Closes the rear of a robot's wrist joint over its circuit board. Datum: the housing's rear end face; depths run into the joint.

- Housing: 46 mm bore. Two countersunk M2.5 screws come in radially through its wall, opposite each other, 5.5 mm deep.
- An end plate in that bore carries the motor's rear bearing. Its rim is 10 mm deep, and a spring pushes it rearward with 60 N; the cover must back it.
- The board is 40 mm across; its connectors rise to 2.3 mm from the datum and must not be touched.
- A lead leaves sideways, a quarter turn from the screws and 5 mm deep, in a sleeve of 7 mm outside diameter. It goes on through a closed window in the housing's wall, 7 mm wide and 2.75 to 11.25 mm deep.
- Nothing limits the space behind the joint.
- The cover is on the outside of the arm, and takes knocks in a teaching lab.
- It comes off for repairs. 100 a year.

The cover has two jobs at different depths: a lid over the board and a stop for the end plate. A turned cup does both. Its skirt, 45.96 mm outside, slides 10 mm into the housing and meets the plate's rim, so the plate can't creep back under the spring.

The skirt's wall is 2.5 mm. That gives the M2.5 screws about five turns of thread and leaves a 41 mm bore, which clears the 40 mm board. Each screw carries only 30 N of the spring's push.

The lid's inner face lies 1.5 mm deep, 0.8 mm over the connectors. Since the space behind is free, the lid stands 2 mm out with a sloped edge. It is 3.5 mm thick at the middle and shrugs off knocks.

A slot in the skirt, 7.1 mm wide and open to the front edge, takes the lead's sleeve. A round hole would trap the lead: it would end 8.55 mm deep and the housing's window starts at 2.75 mm, so after 5.8 mm of the 10 mm pull the two edges would shear the wires. With the slot the cover slides off past the lead, and the sleeve is bonded to the lead instead of the cover, so that it stays behind. The slot takes about a twentieth of the skirt's front edge; the rest backs the plate. 6061 is turned in two chuckings, the screw holes are drilled and the slot is milled in a jig, and the cover is painted black with the fits masked.

The part in CadQuery (millimetres):

```python
"""Small cover.

z = 0 is the joint's output face. The housing's rear end face, the brief's datum, is at z = -60; depths into the joint run toward +z.
"""

import cadquery as cq

SMALL_LINER = (7, 6.5)
LID_PROUD = 2
REAR = 12

bore = 46
length = 60
skirt = 41
plate = REAR - length
radial = plate - 6.5  # height of the radial screws
lead_hole = (bore / 2, 0, plate - 7)  # where the bus leaves the joint's cover

z = -length
d = bore - 0.04

# The spigot enters the housing from behind and backs its end plate.
cover = (
    cq.Workplane("XZ")
    .polyline([
        (skirt / 2, z + 1.5),
        (skirt / 2, plate - 2),
        ((d - 0.8) / 2, plate - 2),
        (d / 2, plate - 2.4),
        (d / 2, z),
        (bore / 2 - LID_PROUD, z - LID_PROUD),
        (0, z - LID_PROUD),
        (0, z + 1.5),
    ])
    .close()
    .revolve(360, (0, 0), (0, 1))
)

screw_holes = (
    cq.Workplane("XZ", origin=(0, 0, radial))
    .circle(2.5 / 2)
    .extrude(bore / 2, both=True)
)

# x runs into the joint; the slot is open to the skirt's front edge, so that the cover comes off past the lead
slot_width = SMALL_LINER[0] + 0.1
lead_slot = (
    cq.Workplane(cq.Plane(origin=lead_hole, xDir=(0, 0, 1), normal=(1, 0, 0)))
    .center(5, 0)
    .slot2D(10 + slot_width, slot_width)
    .extrude(-4)
)

result = cover.cut(screw_holes).cut(lead_slot)
```
